A toy robot of about 0.8 kg drives on two hard plastic wheels that slip on smooth floors. Each needs a tyre.

- The wheel's rim tapers from 39.2 mm at the inner flange to 38.8 at the open end. The seat is 9 mm wide. The flange is 41.4 mm across.
- The axle stands 22.5 mm above the floor; up to 0.7 mm more is acceptable.
- A stalled wheel passes 0.18 N m. The tyre must not creep round the rim.
- One wheel may carry the full 8 N.
- It is fitted by hand, without adhesive, and must not come off in play.
- Use is indoors, on tile, wood and laminate. Marks on the floor are not accepted.
- 200,000 a year.

TPE grips like rubber but moulds as fast as the hard plastics and needs no curing.

The bore is 37.8 mm, so on the 39 mm rim the tyre stretches by 3 %. Stall torque pulls at the rim with 0.18/0.0195 = 9 N. With a modulus of 4 MPa the mean hoop stress is about 0.11 MPa, and the tyre presses on the rim with 0.11 × 3.6 × 2π × 9 = 22 N. At a friction of 0.8 that holds 18 N without adhesive while the tyre is new. TPE that is kept stretched relaxes, and over months may lose half of this; the 9 N left are no more than the stall pull. But the floor or hand that stalls the wheel must brake the tyre with 0.18/0.023 = 8 N, and so press on it with 8/0.8 = 10 N. That adds about 8 N of grip at the rim, which makes 17 N against 9. The grade's hardness has to be confirmed with this in mind.

It is moulded 45 mm across and grows to about 46 when fitted, which lifts the axle by 0.5 mm, within the allowance. The 9 mm width fills the seat against the flange.

Twenty grooves cross the tread, 0.5 mm deep and about 1.5 wide, and give dust somewhere to go. The outer edges are rounded by 1 mm, so the tyre does not catch when the robot turns on the spot.

CAD program (OpenSCAD, mm):

```openscad
// Tyre.

$fn = 96;

AXLE = [36, 22.5];  // the axle's place in the robot, seen from the side; the second is its height above the floor
WHEEL_WIDTH = 10;
RIM_D = 39;
TYRE_D = 2 * AXLE[1];
TYRE_STRETCH = 1.2;

module profile(width, fillet_r) {
    bore_r = (RIM_D - TYRE_STRETCH) / 2;
    hull() {
        translate([bore_r, 0])
            square([TYRE_D / 2 - fillet_r - bore_r, width]);
        for (y = [fillet_r, width - fillet_r])
            translate([TYRE_D / 2 - fillet_r, y])
                circle(fillet_r);
    }
}

difference() {
    rotate_extrude($fn = 180)
        profile(WHEEL_WIDTH - 1, 1);
    for (i = [0:19])
        rotate([0, 0, 9 + i * 360 / 20])
            translate([TYRE_D / 2 + 0.3, 0, 0])
                cylinder(r = 0.8, h = 3 * WHEEL_WIDTH, center = true);
}
```
